Lower half of a gearbox in a window robot's suction duct. Datum: output axis; z above the glass.

- Chassis floor, z 18 to 20: pilot hole 20.2 mm. Screw bosses, tops at z 29, at (-13.2, 22.8), (-4.6, -26), (58.6, -6).
- Six air ports in the floor, 23.5 to 31.5 mm from the axis, each 22 degrees wide, centred at 60, 90, 150, 180, 210 and 235 degrees from x toward y: keep clear.
- Output bearing 16 x 5, lower face z 18.2: 30 N down.
- Pins: 3 mm at (16.8, -12.6), gear from z 23.5; 2 mm at (32.2, -11.0), gear from z 23.3.
- Gears on these three axes: 34.4, 25.6 and 23.8 mm across.
- Motor along y at x 46.9, z 34.5, face at y 5: pilot 10, two M2.5 at 16.
- Worm bearing 7 x 3, y -23.4 to -20.4: 15 N thrust both ways. Worm enters from above.
- Lid from z 31.
- Peak tooth force 143 N between output and 3 mm pin.
- 100,000 a year.

This piece holds the lower end of the shaft and of both pins, and also the motor and the worm's bearing, so their centres come from one tool. Glass-filled nylon keeps them in place under 143 N and beside a warm motor. Seats are moulded to size, without machining.

A 20 mm spigot drops into the chassis and centres the output axis. Inside it the bearing slips into a 16.05 mm seat above a lip that takes the 30 N, so fitting it presses nothing through its balls. The pins are a light press, 0.02 mm, in raised bosses that also carry the gears.

The motor's wall is 2.2 mm thick and runs up past the split to z 41.4, so the whole pilot and both screws lie in one piece. One slide forms that face and its holes.

The worm's bearing lies in a cradle that is open upward. A rib on each side of its outer ring takes the 15 N both ways. The pedestal beneath is hollowed from below to avoid sinks.

The walls are 1.8 mm and follow the gears closely. The fixing ears stand high, at z 29, and leave the floor to the air. Two of the lid's screw bosses do not quite: 1.5 mm above the floor, they overhang the edges of three ports by up to 2.7 mm. They shade about 11 of the ports' 495 mm², or 2%. The air hardly feels that, but the ports were to be kept clear, so the case misses this need. Both bosses must shrink to 4.6 mm, for 2.2 x 9.5 screws, and move to 22.4 mm from the axis at 75 and 195 degrees, midway between two ports. There they clear the ports' rounded corners by 0.2 mm. The lid's ears must follow.

The model, in FreeCAD:

```python
"""Gear case."""

import math
import FreeCAD as App
import Part
from FreeCAD import Vector

FLOOR_Z, FLOOR_TOP = 18, 20
PINION_TEETH = 12
FIRST_M, CLUSTER_TEETH, LAST_M, GEAR_TEETH = 0.5, 50, 0.7, 48
WORM_M, WORM_STARTS, WORM_PITCH_D, WORM_WHEEL_TEETH, WORM_PLAY = 0.8, 2, 7.2, 27, 0.05  # normal module; the play is added to the centre distance
WORM_ANGLE = math.degrees(math.asin(WORM_STARTS * WORM_M / WORM_PITCH_D))  # the worm's lead angle and the wheel's helix
WORM_PITCH = math.pi * WORM_M / math.cos(math.radians(WORM_ANGLE))
WORM_WHEEL_D = WORM_WHEEL_TEETH * WORM_PITCH / math.pi
WORM_SHOULDER = 25.4
WORM_END = 30
WORM_NECK_D = 4.2
CLUSTER_ANGLE, IDLER_ANGLE = -37, 6  # from the output axis to the cluster gear, and from that to the worm wheel
LAST_CENTRES, FIRST_CENTRES = LAST_M * (PINION_TEETH + GEAR_TEETH) / 2, FIRST_M * (PINION_TEETH + CLUSTER_TEETH) / 2
CLUSTER_X, CLUSTER_Y = LAST_CENTRES * math.cos(math.radians(CLUSTER_ANGLE)), LAST_CENTRES * math.sin(math.radians(CLUSTER_ANGLE))
IDLER_X, IDLER_Y = CLUSTER_X + FIRST_CENTRES * math.cos(math.radians(IDLER_ANGLE)), CLUSTER_Y + FIRST_CENTRES * math.sin(math.radians(IDLER_ANGLE))
MOTOR_X, MOTOR_Y, MOTOR_Z = IDLER_X + (WORM_WHEEL_D + WORM_PITCH_D) / 2 + WORM_PLAY, 5, 34.5
MOTOR_PILOT = 10
MOTOR_SCREWS = 16
MOTOR_WALL_T = 2.2
CASE_WALL, CASE_SPLIT, CASE_TOP, SPIGOT_D = 1.8, 31, 41.4, 20
LOWER_BEARING = (8, 16, 5)
WORM_BEARING = (3, 7, 3)
LOWER_BEARING_Z = 18.2
SEAT_PLAY = 0.05
END_FLOAT = 0.15
CLUSTER_Z = 23.5
CLUSTER_PIN = 3
PINION_Z = 23.3
IDLER_PIN = 2
PIN_PRESS = 0.02
LID_SCREWS = {(7.5, 22.6): (6, 18), (-23, -6.2): (-18.4, -5), (57.2, -15): (52, -15)}  # each screw, and where its ear meets the wall
CASE_EARS, EAR_Z = {(-13.2, 22.8): (-9.2, 16), (-4.6, -26): (-3.2, -18.2), (58.6, -6): (52, -6)}, 29
BIG_BOSS = (6, 2.4)


def tan(degrees):
    return math.tan(math.radians(degrees))


def heading(a, b):
    return math.degrees(math.atan2(b[1] - a[1], b[0] - a[0]))


def post(at, d, z0, z1, draft=1):
    """A round post or core pin, d across at z0, that narrows toward z1 (or widens, with a negative draft)."""
    base, high = Vector(*at, min(z0, z1)), abs(z1 - z0)
    if not draft:
        return Part.makeCylinder(d / 2, high, base)
    root, tip = d / 2, d / 2 - high * tan(draft)
    return Part.makeCone(root, tip, high, base) if z1 > z0 else Part.makeCone(tip, root, high, base)


def block(x0, x1, y0, y1, z0, z1, draft=0):
    """A box that has these sides at z0 and leans in toward z1."""
    lean = abs(z1 - z0) * tan(draft)
    rims = []
    for k, z in ((0, z0), (lean, z1)):
        corners = [Vector(x0 + k, y0 + k, z), Vector(x1 - k, y0 + k, z), Vector(x1 - k, y1 - k, z), Vector(x0 + k, y1 - k, z)]
        rims.append(Part.makePolygon(corners + corners[:1]))
    return Part.makeLoft(rims, True, True)


def rib(a, b, thick, z0, z1, draft=0.6):
    """A rib from a to b in plan, thick at its root z0."""
    shape = block(0, math.dist(a, b), -thick / 2, thick / 2, z0, z1, draft)
    shape.rotate(Vector(0, 0, 0), Vector(0, 0, 1), heading(a, b))
    shape.translate(Vector(*a, 0))
    return shape


def profile(points):
    """A face in XZ from (r, z) corners."""
    corners = [Vector(r, 0, z) for r, z in points]
    return Part.Face(Part.makePolygon(corners + corners[:1]))


def turned(points):
    return profile(points).revolve(Vector(0, 0, 0), Vector(0, 0, 1), 360)


MOTOR_WALL = (MOTOR_X - 12.4, MOTOR_X + 12.4, MOTOR_Y - MOTOR_WALL_T, MOTOR_Y)
THRUST_Y = (MOTOR_Y - WORM_SHOULDER - WORM_BEARING[2], MOTOR_Y - WORM_SHOULDER)  # the faces of the worm's bearing
TROUGH_HALF, TROUGH_END = 5.4, MOTOR_Y - WORM_END - 0.8
CLUSTER, IDLER = (CLUSTER_X, CLUSTER_Y), (IDLER_X, IDLER_Y)
PINS = [(CLUSTER, CLUSTER_PIN, CLUSTER_Z), (IDLER, IDLER_PIN, PINION_Z)]  # place, size, and the lower face of what turns on it


def gear_room(grow, z0, z1, draft):
    """Room for the three wheels, the worm and the motor's screw heads, grown by grow at z0."""
    parts = [post(at, d + 2 * grow, z0, z1, draft) for at, d in (((0, 0), 36.2), (CLUSTER, 27.4), (IDLER, 25.4))]
    parts.append(block(MOTOR_X - TROUGH_HALF - grow, MOTOR_X + TROUGH_HALF + grow, TROUGH_END - grow, 1, z0, z1, draft))
    parts += [block(16, MOTOR_X + 11 + grow, -0.2 - grow, MOTOR_WALL[2] + grow, z0, z1, draft), block(16, MOTOR_X, -8, 1, z0, z1, draft)]
    return parts[0].multiFuse(parts[1:]).removeSplitter()


def cradle(d, y0, y1):
    """A seat on the worm's axis that is open upward."""
    def at(x, z):
        return Vector(MOTOR_X + x, y1, MOTOR_Z + z)

    arc = Part.Arc(at(d / 2, 0), at(0, -d / 2), at(-d / 2, 0)).toShape()
    sides = Part.makePolygon([at(-d / 2, 0), at(-d / 2 - 0.15, d), at(d / 2 + 0.15, d), at(d / 2, 0)])
    return Part.Face(Part.Wire([arc] + sides.Edges)).extrude(Vector(0, y0 - y1, 0))


def pedestal_core():  # hollows the pedestal of the worm's bearing from below
    return block(MOTOR_X - TROUGH_HALF, MOTOR_X + TROUGH_HALF, TROUGH_END, THRUST_Y[1] - 0.4, FLOOR_TOP, MOTOR_Z - WORM_BEARING[1] / 2 - 1.6, 1)


def make_gear_case():
    floor, bore, seat_top = FLOOR_TOP + 1.6, (LOWER_BEARING[1] + SEAT_PLAY) / 2, LOWER_BEARING_Z + LOWER_BEARING[2] - 0.4
    (y0, y1), tongue = THRUST_Y, CASE_SPLIT + 0.9
    case = gear_room(CASE_WALL, CASE_SPLIT, FLOOR_TOP, 0.7)
    case = case.fuse(gear_room(0.85, CASE_SPLIT, tongue, 0))  # tongue for the lid
    ears = []
    for at, toward in LID_SCREWS.items():
        boss = post(at, BIG_BOSS[0], CASE_SPLIT, FLOOR_TOP + 1.5, 0.7)
        boss.rotate(Vector(*at, 0), Vector(0, 0, 1), heading(at, toward))  # its seam lies inside the rib
        ears += [boss, rib(at, toward, 3, CASE_SPLIT, FLOOR_TOP + 1.5)]
    for at, toward in CASE_EARS.items():
        ears += [post(at, 6.6, CASE_SPLIT, EAR_Z, 0), rib(at, toward, 6.4, CASE_SPLIT, EAR_Z, 0)]
    case = case.multiFuse(ears)
    case = case.cut(gear_room(0, CASE_SPLIT + 1, floor, 0.7))
    case = case.multiFuse([block(*MOTOR_WALL[:2], MOTOR_WALL[2] - 0.1, MOTOR_WALL[3] + 0.1, CASE_SPLIT, z, 0.6) for z in (CASE_TOP, FLOOR_TOP)])
    case = case.cut(block(MOTOR_X - 14, MOTOR_X + 14, MOTOR_Y, MOTOR_Y + 2, FLOOR_TOP, CASE_TOP))  # the motor's seat is square
    # The pedestal holds the outer ring of the worm's bearing between two ribs, against thrust either way
    case = case.multiFuse([
        block(MOTOR_X - TROUGH_HALF - 0.5, MOTOR_X + TROUGH_HALF + 0.5, TROUGH_END - 0.5, y1 + 1.5, floor - 1, tongue, 0.6),
        block(MOTOR_X - TROUGH_HALF + 0.2, MOTOR_X + TROUGH_HALF - 0.2, y0 - 1.35, y1 + 1.35, tongue, MOTOR_Z + 2.8, 0.6)])
    for core in (cradle(WORM_BEARING[1] + SEAT_PLAY, y0 - SEAT_PLAY, y1 + SEAT_PLAY), cradle(WORM_NECK_D + 1, y0 - 2, y1 + 2), pedestal_core()):
        case = case.cut(core)
    case = case.fuse(turned([(0, FLOOR_Z - 1), (SPIGOT_D / 2 - 0.5, FLOOR_Z - 1), (SPIGOT_D / 2, FLOOR_Z - 0.3), (SPIGOT_D / 2, seat_top), (0, seat_top)]))
    case = case.cut(turned([(0, FLOOR_Z - 1), (bore - 1.2, FLOOR_Z - 1), (bore - 1.2, LOWER_BEARING_Z), (bore, LOWER_BEARING_Z),
                            (bore, seat_top - 0.4), (bore + 0.4, seat_top), (0, seat_top)]))
    for at, d, low in PINS:
        case = case.fuse(post(at, d + 3.2, floor - 1, low - END_FLOAT, 0))
        case = case.cut(post(at, d - PIN_PRESS, FLOOR_TOP, low, 0))
        case = case.cut(post(at, d + 0.6, low - END_FLOAT, low - END_FLOAT - 0.5, 45))
    holes = [post(p, BIG_BOSS[1], CASE_SPLIT, FLOOR_TOP + 3, 0.55) for p in LID_SCREWS] + [post(p, 3.2, EAR_Z, CASE_SPLIT, 0) for p in CASE_EARS]
    for x, r in ((0, MOTOR_PILOT / 2 + 0.05), (-MOTOR_SCREWS / 2, 1.4), (MOTOR_SCREWS / 2, 1.4)):
        holes.append(Part.makeCylinder(r, 2.5, Vector(MOTOR_X + x, MOTOR_Y, MOTOR_Z), Vector(0, -1, 0)))
    return case.cut(holes).removeSplitter()


result = make_gear_case()
Part.show(result)
```
